- Steadies the lower end of a vertical lead screw in a deep-sea instrument. Thrust is taken at the screw's upper end, so only a light side load remains.
- Seat: a 14 mm hole with a small lead-in, through a 15 mm aluminium plate.
- Screw: 10 mm steel journal, from 1 mm above the plate's underside to 4 mm above its top. There a 16 mm shoulder begins.
- A carriage comes down to 4 mm above the plate.
- It turns at 54 rpm, both ways, flooded with seawater at 600 bar and 2 °C, without grease.
- It must not work its way out.
- 3 a year.

Slow turning, a light load and no grease suit a plain acetal bush that the sea wets. It is turned from rod.

The shank is 14.08 mm across for a light press into the 14 mm hole, with a tapered nose to start it. It is 14 mm long, so it stays 1 mm inside the plate. The bore is 10.25 mm. Even if the press closes it by the full 0.08 mm, 0.17 mm of play remains for the shrinkage at depth.

A flange of 18 x 2 mm sets how far the bush goes in, and stays below the carriage's lowest place. The screw's shoulder stands 2 mm above this flange. If the press fit ever loosens, the bush can rise only those 2 mm and most of its shank stays seated, so it needs no screw or glue.

The model, in build123d:

```python
"""Foot bush. The lead screw's shoulder keeps it from working out."""

from build123d import *

FOOT_T = 15
FOOT_BUSH_D, JOURNAL_D = 14, 10
BUSH_PRESS = 0.08


def spin(outline, mode=Mode.ADD):
    """Revolves (radius, z) corners about the z axis."""
    with BuildSketch(Plane.XZ) as section:
        Polygon(*outline, align=None)
    revolve(section.sketch, Axis.Z, mode=mode)


def bush_outline(bore, outer, length, flange_d, flange_t, nose):
    """The flange stands on z = 0 and the shank points down; nose: how far its lead-in drops."""
    r, R = bore / 2, outer / 2
    return [(r, -length), (R - nose, -length), (R, 2.5 * nose - length), (R, 0), (flange_d / 2, 0), (flange_d / 2, flange_t), (r + 0.5, flange_t), (r, flange_t - 0.5)]


FOOT_BUSH = bush_outline(JOURNAL_D + 0.25, FOOT_BUSH_D + BUSH_PRESS, FOOT_T - 1, 18, 2, 0.4)

with BuildPart() as bush:
    spin(FOOT_BUSH)

result = bush.part
```
